The two halves of a helicopter's plastic pod, with a skin 2 mm thick, meet in a seam along the top, and this piece joins them from below: it stays on the port half when the starboard one is taken off for service. Ahead of the mast's axis, the skin's outer line is 718 mm above the ground at 355 mm, 744 at 280, 758 at 200 and 762 at 140, and it falls by 3.5% to each side. There is room from 345 to 132 mm; the starboard skin has holes for 2.9 x 9.5 tapping screws at 315 and 200 mm, 8 mm from the seam, and a 20 mm starter hole on the seam at 157 mm must stay open. Build rate: 30 pods a year.

The strip has to follow a skin that curves lengthways and slopes to both sides. At 30 a year, printing it in PA12 powder gives that shape without a tool.

It runs from 340 to 138 mm ahead of the mast, just inside the room given, and is 30 mm wide, half under each skin. The port half is bonded on, with 0.2 mm left for glue. The starboard half is screwed, so it comes off.

The strip is 2.8 mm thick, which bends with the skin but is too thin for a tapping screw. Two bosses of 8 mm therefore stand below it, with 2.3 mm holes. They reach 11 mm below the skin's outer face, so the 9.5 mm screws end inside them. The 20 mm starter hole goes straight through, and 9 mm of strip remains behind it.

The model, in CadQuery:

```python
"""Front strip."""

import cadquery as cq

MODULE = 2
INPUT_TEETH = 20
FIRST_TEETH = 55
LAY_TEETH = 22
MAIN_TEETH = 60
LAY_Y = -MODULE * (LAY_TEETH + MAIN_TEETH) / 2
ENGINE_Y = LAY_Y - MODULE * (INPUT_TEETH + FIRST_TEETH) / 2
STARTER_HOLE = 20
SWASH_Z = 720
POD = [(-692, 53, 518, 554, 536, 3.5, 3), (-684, 70, 509, 568, 538, 4, 3), (-660, 87, 499, 584, 542, 5, 3), (-600, 106, 478, 611, 550, 6, 3.2),
       (-530, 120, 452, 642, 560, 7, 3.4), (-475, 127, 430, 667, 570, 7, 3.6), (-420, 132, 431, 691, 582, 7, 3.6), (-355, 136, 436, 718, 598, 7, 3.6),
       (-280, 139, 445, 744, 612, 6.5, 3.6), (-200, 140, 454, 758, 622, 6, 3.6), (-120, 140, 464, 763, 628, 5.5, 3.6), (0, 138, 487, 764, 632, 5, 3.8),
       (100, 133, 496, 762, 634, 4.5, 4), (190, 119, 499, 758, 632, 4, 4), (235, 106, 528, 755, 634, 3.8, 3.8), (270, 93, 580, 750, 650, 3.6, 3.6)]
POD_WALL = 2
POD_DRAFT = 0.035
STRIP_HALF, STRIP_Y, STRIP_SCREWS, STRIP_SCREW_X = 15, (-340, -138), (-315, -200), -8  # under the top seam


def pin(point, way, d, length):
    return cq.Workplane(cq.Plane(origin=point.toTuple(), normal=way.toTuple())).circle(d / 2).extrude(length)


def row_at(rows, y):
    """The sizes at y, on curves that pass through the rows and never overshoot them."""
    rates = [[(v - u) / (b[0] - a[0]) for u, v in zip(a, b)] for a, b in zip(rows, rows[1:])]
    slopes = [rates[0], *([2 * p * q / (p + q) if p * q > 0 else 0 for p, q in zip(a, b)] for a, b in zip(rates, rates[1:])), rates[-1]]
    k = sum(r[0] <= y for r in rows) - 1
    h = rows[k + 1][0] - rows[k][0]
    t = (y - rows[k][0]) / h
    return [(1 + 2 * t) * (1 - t) ** 2 * a + t * (1 - t) ** 2 * h * p + t * t * (3 - 2 * t) * b + t * t * (t - 1) * h * q for a, b, p, q in zip(rows[k], rows[k + 1], slopes[k], slopes[k + 1])]


def seam_point(y, x=0):
    """A point on top of the pod, near its middle, and the way out of the skin there."""
    top = lambda y: row_at(POD, y)[3]
    return cq.Vector(x, y, top(y) - POD_DRAFT * abs(x)), cq.Vector(2 * POD_DRAFT * ((x > 0) - (x < 0)), top(y - 1) - top(y + 1), 2).normalized()


start, end = STRIP_Y
line = [seam_point(start + (end - start) * n / 12) for n in range(13)]
upper, lower = [[(q.y, q.z) for p, out in line for q in [p - out * (POD_WALL + under)]] for under in (0.2, 3)]
section = cq.Workplane("YZ").spline(upper).lineTo(*lower[-1]).spline(lower[::-1]).close()
face = cq.Face.makeFromWires(section.val())

# each half slopes down from the seam
port, starboard = [cq.Solid.extrudeLinear(face, cq.Vector(s, 0, -POD_DRAFT).normalized() * STRIP_HALF) for s in (1, -1)]
strip = cq.Workplane(obj=port).union(cq.Workplane(obj=starboard))

for y in STRIP_SCREWS:
    p, out = seam_point(y, STRIP_SCREW_X)
    strip = strip.union(pin(p - out * (POD_WALL + 1), -out, 8, 8))
    strip = strip.cut(pin(p, -out, 2.3, 20))
strip = strip.cut(pin(cq.Vector(0, ENGINE_Y, SWASH_Z), cq.Vector(0, 0, 1), STARTER_HOLE, 100))

result = strip
```
